The customer's gas hose, 9 mm in bore and held by a clamp, connects to a stove through this part on the outside of its back panel. The hose must leave parallel to the panel, and there are 75 mm between panel and wall. From inside, a 12 mm pipe comes through a 13 mm hole in the 1 mm panel and stands out 10 mm, give or take 4; it must be free to slide and still seal, with a 12 x 2 mm O-ring. M4 screws come from inside through two holes, 15 mm either side of the pipe's axis. It passes LPG at 2.8 kPa to jets with a total area of 0.8 mm², and lives in kitchen damp.

Two bores at right angles, screw ears and a barb in one piece suit a zinc die casting with two slides. Both bores widen toward their mouths, so the slides pull out.

The socket is 12.4 mm wide and 14 mm deep, which takes the pipe at its longest. At its mouth a groove 15 mm wide and 2.8 mm deep squeezes the 2 mm O-ring to 1.5 mm against the pipe's side. The groove is open at the panel, so it can be sunk straight in, and the panel's smaller hole closes it.

The barb's axis lies 22 mm behind the panel, and the whole part stands out 28.5 mm. Three teeth of 10.6 mm on a 9 mm stem grip the hose. The narrowest bore, 4.4 mm, has 15 mm² of area, some 19 times that of the jets.

Two ears 10 mm long are tapped M4, so no nuts are needed.

The model, in CadQuery:

```python
"""Elbow."""

import cadquery as cq

PIPE_D = 12
ELBOW_Y, BARB_L, ELBOW_EAR, ELBOW_EAR_L, SOCKET = 22, 40, 15, 10, (12.4, 14)
SQUEEZED = 1.5
GLAND_L = 2.8


def rounded(corners):
    """A face from an outline."""
    points = [c[:2] for c in corners]
    face = cq.Sketch().polygon(points + points[:1]).reset()
    for x, y, radius in (c for c in corners if len(c) == 3):
        face = face.vertices(cq.selectors.NearestToPointSelector((x, y, 0))).fillet(radius).reset()
    return face


def turned(corners, plane="XY", origin=(0, 0, 0)):
    """A solid of revolution about the plane's y from an outline of radii and heights."""
    return cq.Workplane(plane, origin=origin).placeSketch(rounded(corners)).revolve(360, (0, 0, 0), (0, 1, 0))


def elbow_outside():
    """A socket along y with two screw ears, and along x a barb for LPG hose of 9 mm bore."""
    teeth = [p for z in (BARB_L - 21, BARB_L - 14, BARB_L - 7) for p in ((4.5, z), (5.3, z + 0.8))]
    elbow = turned([(0, 0), (9.5, 0), (9.5, 4.5, 1), (8.2, 6, 1), (8.2, SOCKET[1] + 1.5, 1.5), (6, SOCKET[1] + 2.5, 1), (6, ELBOW_Y + 6, 3.5), (0, ELBOW_Y + 6.5)])
    for x in (-ELBOW_EAR, ELBOW_EAR):
        elbow = elbow.union(turned([(0, 0), (4.2, 0), (4.2, ELBOW_EAR_L, 1), (0, ELBOW_EAR_L + 0.3)], origin=(x, 0, 0)))
    web = (
        cq.Workplane("XY")
        .center(0, (ELBOW_EAR_L - 1.5) / 2)
        .rect(2 * ELBOW_EAR, ELBOW_EAR_L - 1.5)
        .extrude(2, both=True, taper=3)
    )
    barb = turned([(0, 0), (4.5, 0), *teeth, (4.3, BARB_L), (0, BARB_L)], "YX", (0, ELBOW_Y, 0))
    return elbow.union(web).union(barb)


def elbow_cores():
    socket = turned([(0, 0), (5.9, 0), (5.5, SOCKET[1] - 0.3), (3.7, SOCKET[1] - 0.3), (3.4, ELBOW_Y + 4, 1.5), (0, ELBOW_Y + 4)])
    barb = turned([(0, 0), (2.2, 0), (3, BARB_L), (0, BARB_L)], "YX", (0, ELBOW_Y, 0))
    return socket, barb


elbow = elbow_outside()
for core in elbow_cores():
    elbow = elbow.cut(core)

elbow = (
    elbow
    .cut(cq.Workplane("XZ").circle(SOCKET[0] / 2).extrude(-SOCKET[1]))
    .cut(cq.Workplane("XZ").circle(PIPE_D / 2 + SQUEEZED).extrude(-GLAND_L))  # the rear panel closes this gland
    .cut(cq.Workplane("XZ").pushPoints([(-ELBOW_EAR, 0), (ELBOW_EAR, 0)]).circle(2).extrude(-(ELBOW_EAR_L + 1)))  # M4
)

result = elbow
```
